The front of a valve knob shows a brass insert with an open 4 mm bore and the end of a stem in it, and this part covers them. It is glued into a round recess in the black plastic, 15.5 mm across at its floor and 1 mm deep from the front rim; the insert's face is flush with that floor. Fingers brush over it, but it carries no load, and the air around may hold traces of oil. 10,000 knobs a year need one each.

Nothing loads this cover, so the cheapest flat part will do: a plain disc blanked from aluminium 1050-H14 strip, one a stroke. Aluminium does not rust under fingers and stands out against the black knob.

At 15.3 mm diameter it has 0.1 mm of play a side in the recess, so it drops in without forcing, and only the glue keeps it from falling out again. It still overlaps the 12.5 mm insert by 1.4 mm all round and bears on plastic as well as brass. The strip is 0.46 mm thick, which puts the face 0.54 mm below the rim, where fingers do not catch its edge.

The model, in CadQuery:

```python
"""Knob disc."""

import cadquery as cq

DISC_D = 15.3
DISC_T = 0.46

result = cq.Workplane("XY").circle(DISC_D / 2).extrude(DISC_T)
```
